A rubber bellows seals one end of a steering gear, but its neck is wider than the steel tube that it must seal on. This part fills the difference.
- The tube is turned to 34.08 mm over a length of 15.5 mm, which ends inboard at a step up to 35 mm. The step is the datum. Between 2 and 8 mm from it the seat is knurled; the smooth rest seals.
- The bellows' neck has a 42 mm bore and a lip 48.4 mm across. Its end face lies 2.5 mm outboard of the step.
- A 3.6 mm cable tie draws the neck down between 4 and 7.6 mm from the step.
- The bellows stretches and folds with every turn of the wheel, and must neither creep along nor slip off.
- Exposed to mud, water and salt.
- Quantity: 10,000 a year.

The load is only the pull of rubber, so the part can be light: aluminium 6061-T6, turned from tube and black anodised against salt.

The 34 mm bore is 0.08 mm under the tube's seat, so a press fit holds the part, and the tube's step sets its place. It uses the whole 15.5 mm of the seat.

At the inboard end a flange 49 mm across and 2.5 mm thick stands just above the neck's lip and stops the bellows from creeping inward. The neck sits on a 42 mm cylinder, 13 mm long. Near its outboard end a bead rises 0.8 mm, beyond the tie, so the drawn-down rubber would have to climb it to slip off. The bead has sloping flanks, over which the neck can be stretched in assembly.

The flange has one round notch, beside the head of the cable tie.

The model, in FreeCAD:

```python
"""Bellows collar. z points outboard from the flange's outboard face, which lies 2.5 mm from the tube's step."""

import FreeCAD as App
import Part
from FreeCAD import Vector

BEAD = 0.8
BEAD_L = 2.7
TUBE_SEAT_D = 34
COLLAR_SEAT_R = 21
COLLAR_SEAT_L = 13
COLLAR_FLANGE_R = 24.5
COLLAR_FLANGE_T = 2.5
NOTCH_R = 8
NOTCH_AT = 28
NOTCH_DEPTH = 2.7


def revolved(*outline):
    """A solid about z, from the corners (r, z) of its half section."""
    points = [Vector(r, 0, z) for r, z in outline]
    face = Part.Face(Part.makePolygon(points + points[:1]))
    return face.revolve(Vector(0, 0, 0), Vector(0, 0, 1), 360)


def boot_seat(r, length):
    """Corners of a seat for a bellows' large neck, which ends in a bead."""
    return [(r, 0), (r, length - BEAD_L), (r + BEAD, length - 1.5), (r + BEAD, length - 0.7), (r, length)]


bore = TUBE_SEAT_D / 2
collar = revolved(
    (bore, -COLLAR_FLANGE_T),
    (COLLAR_FLANGE_R, -COLLAR_FLANGE_T),
    (COLLAR_FLANGE_R, 0),
    *boot_seat(COLLAR_SEAT_R, COLLAR_SEAT_L),
    (bore, COLLAR_SEAT_L),
)
notch = Part.makeCylinder(NOTCH_R, NOTCH_DEPTH, Vector(0, NOTCH_AT, -COLLAR_FLANGE_T))

result = collar.cut(notch)
Part.show(result)
```
